- Covers the front, sides and roof of an indoor robot's torso, and lets in air for its computer. 40 a year, with no money for a large mould.
- Datum: neck axis at hem height; y rearward, z up.
- Neck plate: top at z 246, M4 threads at (±50, -14), (±50, 18), (0, -40). Their screws also hold a ring on the roof at z 266. A 50 mm hub turns through the roof.
- Column through the hem: 212 x 170, corners R55, with 122 wide panels 3 proud front and rear.
- Shoulder collars: 112 diameter, z 194. The arms' discs start at x ±151.5.
- Chest camera: round-ended plug, 122 x 44, z 200.
- Microphones: 22.8 diameter, at (±98, -98, 197), facing forward.
- Rear cover: meets it at y 66. Two 10 mm hooks at x ±45 catch forward of y 56, at z 260. Its 2.9 screws rise at (±100, 73).

Openings face forward, sideways, up and down, so a mould would need slides. At 40 a year the shell is sintered in PA12, sanded and painted, with walls of 2.5 mm at the shoulders and on the flat of the roof, about 2 at the hem and about 3.3 round the roof's edge.

It is widest at the shoulders, 296 mm, which leaves 3.5 a side to the arms' discs. A floor at the hem stiffens the lower edge. It clears the column by 2 and has a 70 x 6 slot on each side for air.

The roof must not bend under its screws. Five 10 mm posts therefore run down from it to the neck plate, and each M4 screw clamps ring, post and plate together. The neck's hole is 56, which is 3 clear of the hub.

Inside, each microphone has a seat behind 19 sound holes of 2.4 mm. Two ribs under the roof catch the rear cover's hooks, and two tabs at the hem take its screws, so the back comes off with two screws.

CAD program (build123d, mm):

```python
"""Torso front shell. Heights count from the floor, with the lift up: the brief's datum lies at z 530."""

import math
from functools import cache
from build123d import *

ADD = Mode.ADD
CUT = Mode.SUBTRACT
X, Y, Z = Vector(1, 0, 0), Vector(0, 1, 0), Vector(0, 0, 1)
SIDES = (1, -1)  # the robot's left lies at +x
CLEAR = {2: 2.4, 2.5: 2.9, 3: 3.4, 4: 4.5, 5: 5.5, 6: 6.6, 8: 9}  # clearance holes
PILOT = 2.3  # for 2.9 screws in polyamide
WALL = 2.5  # sintered covers
COLUMN_W = 212
COLUMN_D = 170
COLUMN_R = 55
PANEL_W = 122
PANEL_PROUD = 3
HEM_Z, TORSO_TOP, TORSO_SEAM = 530, 796, 66
TORSO_ROWS = [(HEM_Z, 126, -99, 100, 4.2), (538, 130, -103, 104, 4.2), (600, 137, -108, 111, 4.2), (680, 145, -111, 119, 4.2), (735, 148, -111, 122, 4.2),
              (762, 146, -106, 120, 4), (779, 138, -95, 113, 3.8), (789, 123, -80, 101, 3.6), (794, 102, -66, 85, 3.4), (TORSO_TOP, 76, -54, 64, 3.2)]
SHOULDER_Z = 724


def sin(a):
    return math.sin(math.radians(a))


def cos(a):
    return math.cos(math.radians(a))


def circle_of(pcd, angles):
    return [(pcd / 2 * cos(a), pcd / 2 * sin(a)) for a in angles]


def block(xs, ys, zs, mode=ADD):
    """A box between two values on each axis."""
    add(Solid.make_box(abs(xs[1] - xs[0]), abs(ys[1] - ys[0]), abs(zs[1] - zs[0]), Plane((min(xs), min(ys), min(zs)))), mode=mode)


def rods(d, starts, way, mode=ADD):
    """Round bosses or holes, each from its start along the vector way."""
    add([Solid.make_cylinder(d / 2, way.length, Plane(Vector(s), z_dir=way)) for s in starts], mode=mode)


def holes(d, starts, way):
    rods(d, starts, way, CUT)


def at_z(spots, z):
    return [(x, y, z) for x, y in spots]


def pad(face, way, mode=ADD):
    extrude(face, way.length, dir=way.normalized(), mode=mode)


def rounded(w, h, r, plane=Plane.XY):
    """A rectangle with round corners; with r at half its height, a slot."""
    with BuildSketch() as sketch:
        SlotOverall(w, h) if 2 * r >= h else RectangleRounded(w, h, r)
    return plane * sketch.sketch.face()


def facing(x, y, z, way):
    """The plane at a point, square to X or Y, with its second axis upright."""
    return Plane((x, y, z), x_dir=Z.cross(way), z_dir=way)


def oval(a, b, n, plane=Plane.XY, middle=0, start=-90, inset=0):
    """A closed curve between an ellipse (n = 2) and a rectangle, with half axes a and b."""
    points = []
    for t in range(start, start + 360, 9):
        u, v = [c * (abs(cos(t)) ** n + abs(sin(t)) ** n) ** (-1 / n) for c in (cos(t), sin(t))]
        normal = Vector(math.copysign(abs(u) ** (n - 1), u) / a, math.copysign(abs(v) ** (n - 1), v) / b).normalized()
        points.append(plane.from_local_coords(Vector(a * u, middle + b * v) - normal * inset))
    return Face(Wire([Edge.make_spline(points, periodic=True, parameters=list(range(41)))]))


def even(rows, count=20):
    """Rows at even steps, on curves that pass through the given ones and never overshoot them."""
    steps = [math.hypot(b[0] - a[0], max(abs(v - u) for u, v in zip(a[1:4], b[1:4]))) for a, b in zip(rows, rows[1:])]
    rates = [[(v - u) / h for u, v in zip(a, b)] for a, b, h in zip(rows, rows[1:], steps)]
    slopes = [rates[0], *([2 * p * q / (p + q) if p * q > 0 else 0 for p, q in zip(a, b)] for a, b in zip(rates, rates[1:])), rates[-1]]
    out = []
    for i in range(count):
        s, k = i * sum(steps) / (count - 1), 0
        while k < len(steps) - 1 and s > steps[k]:
            s, k = s - steps[k], k + 1
        t, h = s / steps[k], steps[k]
        out.append([(1 + 2 * t) * (1 - t) ** 2 * a + t * (1 - t) ** 2 * h * p + t * t * (3 - 2 * t) * b + t * t * (t - 1) * h * q for a, b, p, q in zip(rows[k], rows[k + 1], slopes[k], slopes[k + 1])])
    return out


def sculpted(rows, wall, plane_at):
    """A smooth body through rows, closed at the last; with a wall, the room inside it, which runs out past the first."""
    first, last = rows[0][0], rows[-1][0]
    wide, low, high = max(r[1] for r in rows), min(r[2] for r in rows), max(r[3] for r in rows)
    faces = []
    for s, half, lo, hi, n in even(rows):
        s += ((last - s) * -0.2 * bool(wall) - (s - first) * wall) / (last - first)
        half, lo, hi = half * (1 - wall / wide), lo * (1 + wall / low), hi * (1 - wall / high)
        faces.append(oval(half, (hi - lo) / 2, n, plane_at(s), (hi + lo) / 2))
    return Solid.make_loft([f.outer_wire() for f in faces])


@cache
def torso_body(wall=0.0):
    return sculpted(TORSO_ROWS, wall, Plane.XY.offset)


def column_plan(grow=0.0, z=0.0):
    return rounded(COLUMN_W + 2 * grow, COLUMN_D + 2 * grow, COLUMN_R + grow, Plane.XY.offset(z))


def column_room(gap, z, high):
    """The column with its two panels, and a gap all round."""
    with BuildPart() as part:
        pad(column_plan(gap, z), Z * high)
        pad(rounded(PANEL_W + 2 * gap, COLUMN_D + 2 * PANEL_PROUD + 2 * gap, 1 + gap / 2, Plane.XY.offset(z)), Z * high)
    return part.part


NECK_PLATE_Z = 772
NECK_PLATE_T = 4
NECK_PLATE_TOP = NECK_PLATE_Z + NECK_PLATE_T
RING_SCREWS = [(-50, -14), (50, -14), (0, -40), (-50, 18), (50, 18)]  # hold the neck ring and the front shell
COLLAR_RIM = 56
CHEST_BEZEL = (132, 54)
CHEST_Z = 730
MIC_X, MIC_Z, MIC_Y = 98, 727, -98
INLET_X = 116
HOOK_X, HOOK_Y, HOOK_Z = 45, 56, 790  # the rear shell's two hooks, behind ribs under the front shell's roof
HEM_SCREWS = [(-100, 73), (100, 73)]
MIC_HOLES = [(0, 0), *circle_of(10.5, range(0, 360, 60)), *circle_of(20, range(15, 360, 30))]

with BuildPart() as room:
    add(torso_body(WALL))
    block((-160, 160), (-130, 130), (HEM_Z - 5, HEM_Z + WALL), CUT)
    rods(10, at_z(RING_SCREWS, NECK_PLATE_TOP), Z * 30, CUT)
    for s in SIDES:
        block((s * (HOOK_X - 7), s * (HOOK_X + 7)), (HOOK_Y + 0.4, HOOK_Y + 4), (HOOK_Z + 0.5, TORSO_TOP), CUT)
    rods(27, [(s * MIC_X, MIC_Y + 3, MIC_Z) for s in SIDES], Y * -20, CUT)
with BuildPart() as part:
    add(torso_body())
    add(room.part, mode=CUT)
    block((-160, 160), (TORSO_SEAM, 140), (HEM_Z - 5, 800), CUT)
    for x, y in HEM_SCREWS:  # tabs over the rear shell's hem
        block((x - 4.5, x + 4.5), (TORSO_SEAM - 6, y + 4), (HEM_Z + WALL, HEM_Z + 13))
    holes(PILOT, at_z(HEM_SCREWS, HEM_Z), Z * 13)
    add(column_room(2, HEM_Z - 1, 15), mode=CUT)
    holes(56, [(0, 0, 785)], Z * 20)
    holes(CLEAR[4], at_z(RING_SCREWS, 770), Z * 30)
    pad(rounded(CHEST_BEZEL[0] - 9.6, CHEST_BEZEL[1] - 9.6, 27, facing(0, -90, CHEST_Z, -Y)), Y * -30, CUT)
    for s in SIDES:
        holes(2 * COLLAR_RIM + 0.4, [(s * 110, 0, SHOULDER_Z)], X * s * 50)
        pad(rounded(70, 6, 3, Plane((s * INLET_X, 0, HEM_Z - 1), x_dir=Y, z_dir=Z)), Z * (WALL + 2), CUT)
        holes(23.2, [(s * MIC_X, MIC_Y + 3, MIC_Z)], Y * -5)
        holes(2.4, [(s * MIC_X + x, MIC_Y, MIC_Z + z) for x, z in MIC_HOLES], Y * -20)

result = part.part
```
